This part closes the front of a trolling motor's underwater unit, holds the armature's front bearing and carries a sonar sensor.

Datum: the motor's axis and the front face of its steel tube; distances are forward.
- The tube is 101.6 mm outside. From its face inward the bore is 98 mm for 3 mm, the seat of a 94 x 2 mm O-ring, then 94.8 mm to 9 mm depth.
- Ball bearing: 26 mm outside, from 40 to 48 mm. In front of it lie a 1 mm shim and two disc springs, 25.7 mm across, pressed together to 1.3 mm. The shaft ends at 50 mm and can move 0.5 mm forward.
- Two M5 through bolts, 41.5 mm above and below the axis, end at 14 mm.
- The sensor is potted in place from below, from 5 to 64 mm, 42 mm wide at the rear and 38 at the front. Its flat face is 51.5 mm below the axis. Its 3 mm lead goes inside at 22 mm, 13 mm left of centre.
- Thrust of 356 N pushes forward on the bearing.
- Fresh water to 1 m depth.
- 30,000 a year.

A smooth outside with bearing seat, bolt bosses and sensor pocket inside one part calls for a casting. At this volume it is die-cast in A380, with walls of about 4 mm, then machined where it must fit, and painted.

The spigot is turned to 94.7 mm and is 8 mm long. In the tube's 98 mm seat it leaves 1.65 mm for the 2 mm O-ring, a squeeze of 17%.

The bearing seat is bored to 26 mm and 10.3 mm deep: bearing, shim and the pressed springs. A recess beyond its floor lets the shaft's end move forward.

Thrust leaves through the two bolts, 178 N each. Their threads start 4 mm ahead of the joint, so each bolt engages 10 mm. The holes are blind, so water can't follow them.

Below, a fairing surrounds the sensor's pocket, which a slide forms in the die. A 5 mm hole takes the lead inside and is filled with the potting resin.

The part in CadQuery (millimetres):

```python
"""Nose. z runs forward along the motor's axis and x points down; the tube's front face, the brief's datum, is at z = 96."""

import math
import cadquery as cq

MOTOR_D = 101.6
NOSE_JOINT = 96
REGISTER_D = 94.8
SPIGOT_L = 8
BOLTS = [(41.5, 0), (-41.5, 0)]
BOLT_BOSS_Z = 100
NOSE_BEARING_D = 26
NOSE_BEARING_Z = 136
NOSE_FLOOR = 146.3
POD, SONAR_HOLE = [(53.5, 27, 24, 166), (-5, 44, 20, 156)], (13, 118)  # depth, half widths aft and forward, tip
POD_POCKET = [(-21, 101, 4), (21, 101, 4), (19, 160, 18), (-19, 160, 18)]


def outline(plane, corners, inset=0):
    """A wire on the plane from convex corners (x, y, radius), counter-clockwise, moved in by inset."""
    points, arcs = [cq.Vector(x, y, 0) for x, y, _ in corners], []
    for k, p in enumerate(points):
        u = (p - points[k - 1]).normalized()
        v = (points[(k + 1) % len(points)] - p).normalized()
        r = max(corners[k][2] - inset, 1)
        reach = r * math.tan(u.getAngle(v) / 2)
        p = p + cq.Vector(0, 0, 1).cross(u + v) * (inset / (1 + u.dot(v)))
        arcs.append((p - u * reach, u, p + v * reach))
    edges = []
    for a, b in zip(arcs, arcs[1:] + arcs[:1]):
        edges += [cq.Edge.makeTangentArc(*a), cq.Edge.makeLine(a[2], b[0])]
    return cq.Wire.assembleEdges(edges).moved(plane.location)


def across(points):
    """A polygon in x and z, drawn across the whole width."""
    return cq.Workplane("XZ").polyline(points).close().extrude(60, both=True)


def post(d, z0, z1, at=(0, 0), draft=0):
    """A round post, d across at z0, narrowing toward z1."""
    h = abs(z1 - z0)
    base, way = cq.Vector(*at, z0), cq.Vector(0, 0, math.copysign(1, z1 - z0))
    if draft:
        solid = cq.Solid.makeCone(d / 2, d / 2 - h * math.tan(math.radians(draft)), h, base, way)
    else:
        solid = cq.Solid.makeCylinder(d / 2, h, base, way)
    return cq.Workplane(obj=solid)


def bolt_hole(at):
    """A 4.2 hole with the point of a 118 degree drill, tapped M5 for 12 mm; the thread is drawn as a plain 5 mm bore."""
    z = BOLT_BOSS_Z
    return (
        cq.Workplane("XZ")
        .polyline([(0, z), (2.5, z), (2.5, z + 12), (2.1, z + 12), (2.1, z + 15), (0, z + 15 + 0.3 * 4.2)])
        .close()
        .revolve(360, (0, 0, 0), (0, 1, 0))
        .translate((*at, 0))
    )


def nose_dome(inset=0):
    r = MOTOR_D / 2 - inset
    return (
        cq.Workplane("XZ")
        .moveTo(r, NOSE_JOINT)
        .spline(
            [(43 - 0.9 * inset, 129 - 0.45 * inset), (23 - 0.45 * inset, 151 - 0.9 * inset), (0, 158.5 - inset)],
            tangents=[(-0.04, 1), (-1, 0)],
            includeCurrent=True,
        )
        .lineTo(0, NOSE_JOINT)
        .close()
        .revolve(360, (0, 0, 0), (0, 1, 0))
    )


def pod_pocket():
    """The transducer's room, open below."""
    plane = cq.Plane(origin=(54, 0, 0), xDir=(0, -1, 0), normal=(-1, 0, 0))
    pocket = cq.Workplane(plane).newObject([outline(plane, POD_POCKET)]).toPending().extrude(54 - 37, taper=2)
    return pocket.cut(nose_dome())


def pod(inset=0):
    """The sonar's fairing under the nose."""
    sections = [
        outline(cq.Plane.named("YZ", (x, 0, 0)), [(-a, 80, 1), (a, 80, 1), (f, tip, 24), (-f, tip, 24)], inset)
        for x, a, f, tip in POD
    ]
    return cq.Workplane(obj=cq.Solid.makeLoft(sections, True))


def nose_room(wall=4):
    pod_room = (
        pod(wall)
        .intersect(post(89, NOSE_JOINT, 170, draft=1))
        .intersect(across([(-60, NOSE_JOINT), (34, NOSE_JOINT), (32, 170), (-60, 170)]))
    )
    return nose_dome(wall).union(pod_room)


# Shell and spigot
nose = (
    nose_dome()
    .union(pod().intersect(across([(-60, 90), (53.5, 90), (51.5, 170), (-60, 170)])))
    .cut(post(200, 70, NOSE_JOINT))
    .union(post(REGISTER_D - 0.1, NOSE_JOINT, NOSE_JOINT - SPIGOT_L))
    .cut(nose_room().intersect(post(89.6, NOSE_JOINT, 170, draft=1)))
    .cut(post(90, NOSE_JOINT - SPIGOT_L, NOSE_JOINT, draft=1.4))
    .cut(pod_pocket())
)

# Bearing seat
nose = (
    nose.union(post(32, NOSE_BEARING_Z, 165, draft=-1.5).intersect(nose_room(2)))
    .cut(post(NOSE_BEARING_D, NOSE_BEARING_Z, NOSE_FLOOR))
    .cut(post(22, NOSE_FLOOR, 153, draft=3))
)

# Bolt bosses
for at in BOLTS:
    nose = nose.union(post(9, BOLT_BOSS_Z, 140, at, -1).intersect(nose_dome(2))).cut(bolt_hole(at))

# Sonar cable hole
nose = nose.cut(cq.Workplane("YZ", origin=(34, 0, 0)).center(*SONAR_HOLE).circle(5 / 2).extrude(52 - 34))

result = nose
```
